Four of these hold a NEMA 23 stepper off its mounting plate, to make room for a shaft coupling. They stand on a 47.14 mm square under a motor flange 57 mm square and 5 mm thick, and should not stick out past it. An M5 x 60 screw runs through each one into a thread that goes right through the 9.53 mm plate. From the plate's outer face, the coupling fills 10 to 40 mm, and its far hub starts at 29 mm. The motor's pilot stands out 1.6 mm and its shaft 21 mm, and the screw's shaft ends 20.5 mm out. The motor turns with up to 3 N m and has to stand square to the plate. Three motors a machine makes 480 pieces a year.

The length has a window. Below 41.6 mm the motor's pilot touches the coupling; above 50 mm its shaft no longer fills the far hub. At 46 mm there is 4.4 mm of air at the pilot, and the M5 x 60 has 60 - 5 - 46 = 9 mm left for the plate's thread.

The flange's edge is 4.93 mm from the hole's centre. Standard 9.525 mm bar, with a radius of 4.76 mm, just stays inside it. The bore is 5.3 mm.

Aluminium 6061-T6 is enough. A screw tightened to 5 kN presses the end face, about 40 mm² after its 0.3 mm chamfer, with some 125 MPa. The motor's 3 N m adds only 23 N sideways on each spacer.

What matters is equal length and square ends, or the motor tilts. Each piece is therefore faced to length and drilled on the lathe. At 480 a year that is a simple bar job.

The part in CadQuery (millimetres):

```python
"""Motor spacer."""

import cadquery as cq

EDGE = 0.3  # broken edge of a turned sleeve
SPACER_D, SPACER_BORE = 9.525, 5.3
SPACER_L = {"Y": 46, "X": 46, "Z": 57}
outside = SPACER_D
bore = SPACER_BORE
length = SPACER_L["X"]
edge = EDGE

result = (
    cq.Workplane("XY")
    .circle(outside / 2)
    .extrude(length)
    .edges("%CIRCLE")
    .chamfer(edge)
    .faces("<Z")
    .workplane(origin=(0, 0, 0))
    .hole(bore)
)
```
